The single driven wheel of a 180 g indoor toy needs grip on smooth floors. Its groove is 13 mm across and 2.6 mm wide, with ten ribs 0.2 mm high on the floor of the groove and flanges of 14 and 14.4 mm beside it. A plain wheel of 16 mm runs next to it on the same axle, and the two diameters should agree within 0.5 mm. The tyre must go on by hand without glue and pass on up to 14 N mm before it slips on the floor; we need 100,000 a year.

Grip decides the material: natural rubber, compression moulded as a plain ring, which needs no gate.

- The bore is 12.6 on a 13 mm seat, a stretch of 3 %. That holds the ring without glue and still lets it slip over a 14 mm flange by hand. The groove's ribs bite into it and take the torque.
- It is 2.6 wide, to fill the groove.
- Moulded at 15.6 mm outside, it grows to √(15.6² − 12.6² + 13²) = 15.9 mm once stretched between the ribs. Over the ribs it lies on 13.4 mm, since its light stretch sinks them only a few hundredths of a millimetre into the rubber, and there it reaches √(15.6² − 12.6² + 13.4²) = 16.3 mm. Both lie within 0.3 mm of the plain wheel's 16 mm, where 0.5 mm is allowed. A ring moulded at 16 mm would reach 16.6 mm over the ribs and miss that by 0.1 mm. The smaller one still stands over 0.7 mm proud of the larger flange, so only rubber meets the floor.
- The outer edges are rounded by 0.9 mm, which lets the wheel scrub sideways as the toy turns without catching an edge.

CAD program (CadQuery, mm):

```python
"""Tyre."""

import cadquery as cq

TYRE_D = 15.6  # as moulded; on the wheel it grows to 15.9 between the groove's ribs and 16.3 over them
TYRE_BORE = 12.6
TYRE_W = 2.6


def bore(d, z0, z1):
    """The hole along z that sits on the wheel's groove, with a lead-in at both ends."""
    return (
        cq.Workplane("XZ")
        .polyline([(0, z0), (d / 2 + 0.15, z0), (d / 2, z0 + 0.3), (d / 2, z1 - 0.3), (d / 2 + 0.15, z1), (0, z1)])
        .close()
        .revolve(360, (0, 0, 0), (0, 1, 0))
    )


d = TYRE_D
width = TYRE_W
hole = TYRE_BORE

wheel = (
    cq.Workplane("XY")
    .circle(d / 2)
    .extrude(width / 2, both=True)
    .edges("%CIRCLE")
    .fillet(width * 0.35)
    .cut(bore(hole, -width / 2, width / 2))
)

result = wheel
```
